- Carries the socket of a hose post on the outside of a valve cabinet.
- Datum: centre of the cabinet's hole pattern.
- Cabinet wall: 2 mm sheet with a 4 mm doubler inside, and four 9 mm holes, 50 apart across and 65 up. Screws can be turned only from inside, and spray must find no screw heads outside.
- Socket: upright steel tube, 80 mm outside and 115 long. It touches the plate along its centre line, and its lower end is 52.5 mm below the datum.
- Load: 200 N in any direction, 278 mm above the datum and 225 mm out from the tube's axis.
- 200 a year.

Since the screws come from inside, the plate itself is the nut. At 8 mm thick it gives M8 a thread one diameter long. A screw that comes slightly through is harmless: 25 mm from the centre line, the round tube stands almost 9 mm off the plate.

A pull away from the wall bends the joint with 56 N m and twists it with 45 N m. Over 65 and 50 mm, shared by two screws each, that adds up to about 0.9 kN on the worst screw.

The outline is 74 x 110 mm with 4 mm corners. It leaves 12 mm beside the holes, and ends 5 mm below the socket's top.

I use S235 because it is welded to the tube. It is laser-cut, tapped and tumbled, then powder-coated together with the socket.

The part in build123d (millimetres):

```python
"""Post plate, drawn where it sits on the cabinet: x points into the cabinet, y runs across the wall and z up.
The centre of the hole pattern lies at y = 21, z = 1472.5, and the wall's outer face at x = 441."""

import math
from dataclasses import dataclass
from build123d import *

PITCH = {3: 0.5, 4: 0.7, 5: 0.8, 6: 1.0, 8: 1.25, 10: 1.5, 12: 1.75, 16: 2.0}  # ISO 261
DRILL_POINT = math.tan(math.radians(20)) / 2  # length of a 140 degree point, in diameters
CUT = Mode.SUBTRACT
MIDDLE = (0, 0)


def spot(axis, level, uv=MIDDLE):
    """The point at level on an axis; uv are the other two coordinates, in the order x, y, z."""
    xyz = list(uv)
    xyz.insert("xyz".index(axis[-1]), level)
    return Vector(*xyz)


def toward(way):
    """The unit vector of "+x", "-y" and so on."""
    return spot(way, -1 if way[0] == "-" else 1)


def seat(way, level, uv=MIDDLE, turn=0):
    """The place of a part whose z points that way."""
    return Location(Plane(spot(way, level, uv), spot(way, 0, (1, 0)), toward(way))) * Rot(0, 0, turn)


def board_of(axis, level):
    """The sketch plane across an axis."""
    return {"x": Plane.YZ.offset(level), "y": Plane.XZ.offset(-level), "z": Plane.XY.offset(level)}[axis[-1]]


def grid(us, vs):
    return [(u, v) for u in us for v in vs]


def oblong(u0, u1, v0, v1, r=0):
    return [(u0, v0, r), (u1, v0, r), (u1, v1, r), (u0, v1, r)]


def neighbours(corners):
    """Each corner with its radius and the unit vectors to the corners before and after it."""
    points = [Vector(c[0], c[1]) for c in corners]
    for k, (p, c) in enumerate(zip(points, corners)):
        yield p, c[2] if len(c) > 2 else 0, (points[k - 1] - p).normalized(), (points[(k + 1) % len(points)] - p).normalized()


def outline(corners):
    """The face inside corners (u, v) or (u, v, radius)."""
    if not isinstance(corners, list):
        return corners
    turns, edges = [], []
    for p, r, a, b in neighbours(corners):
        half = math.radians(a.get_angle(b)) / 2
        turns.append((p + a * (r / math.tan(half)), p + (a + b).normalized() * (r / math.sin(half) - r), p + b * (r / math.tan(half))) if r else (p,))
    for here, after in zip(turns, turns[1:] + turns[:1]):
        if len(here) > 1:
            edges.append(Edge.make_three_point_arc(*here))
        if (after[0] - here[-1]).length > 1e-6:
            edges.append(Edge.make_line(here[-1], after[0]))
    return Face(Wire(edges))


def slab(corners, axis, a, b, mode=Mode.ADD):
    """Extrudes an outline along an axis, from a to b."""
    with BuildSketch(board_of(axis, a), mode=Mode.PRIVATE) as sketch:
        add(outline(corners))
    return extrude(sketch.sketch, amount=abs(b - a), dir=spot(axis, math.copysign(1, b - a)), mode=mode)


@dataclass
class Holes:
    """Like holes in the face at level, which looks that way. kind: drill, ream, tap (d and depth are the thread's) bore or deep (both with a flat floor)."""
    name: str
    way: str
    level: float
    spots: list
    d: float
    depth: float
    kind: str = "drill"
    through: bool = False
    lead: float = 0  # lead-in chamfer
    pitch: float = 0  # if not coarse
    above: float = 0  # metal that may stand over the face
    reach: float = 0  # how far the face lies below what is round it
    fit: bool = False  # H7
    point: float = DRILL_POINT
    under: float = 1  # drilled below a blind reamed hole

    @property
    def thread_pitch(self):
        return self.pitch or PITCH[self.d]

    @property
    def pilot(self):
        """Diameter and depth of the drilled hole."""
        if self.kind == "tap":
            return round((self.d - self.thread_pitch) * 20) / 20, self.depth + (0 if self.through else 3 * self.thread_pitch)
        if self.kind == "ream":
            return self.d - (0.2 if self.d > 4 else 0.1), self.depth + (0 if self.through else self.under)
        return self.d, self.depth

    def tools(self):
        r, (pilot, deep) = self.d / 2, self.pilot
        points = [(0, self.above), (r + self.lead, self.above), *([(r + self.lead, 0), (r, -self.lead)] if self.lead else []), (r, -self.depth)]
        if self.through or self.kind in ("bore", "deep"):
            points.append((0, -self.depth))
        else:
            points += [(pilot / 2, -self.depth), (pilot / 2, -deep), (0, -deep - self.point * pilot)]
        tool = Solid.revolve(Plane.XZ * outline(list(dict.fromkeys(points))), 360, Axis.Z)
        return [seat(self.way, self.level, uv) * tool for uv in self.spots]

    def threads(self):
        ends = [spot(self.way, self.level, uv) for uv in self.spots]
        return [{"male": False, "d": self.d, "pitch": self.thread_pitch, "from": list(p), "to": list(p - toward(self.way) * self.depth)} for p in ends]


def tapped(name, way, level, spots, m, depth, **more):
    return Holes(name, way, level, spots, m, depth, "tap", **more)


def machine(features):
    """Cuts faces, seats and holes into the part that is being built."""
    for feature in features:
        add(feature.tools(), mode=CUT)


CABINET_LEFT = 441
POST_PLATE = 8
SOCKET_LOW = 1420
SOCKET_TOP = 1535
POST_SCREWS = grid((-4, 46), (1440, 1505))
POST_PLATE_HOLES = [tapped("cabinet screws", "+x", CABINET_LEFT, POST_SCREWS, 8, POST_PLATE, through=True)]

with BuildPart() as plate:
    slab(oblong(-16, 58, SOCKET_LOW, SOCKET_TOP - 5, 4), "x", CABINET_LEFT - POST_PLATE, CABINET_LEFT)
    machine(POST_PLATE_HOLES)

result = plate.part
```
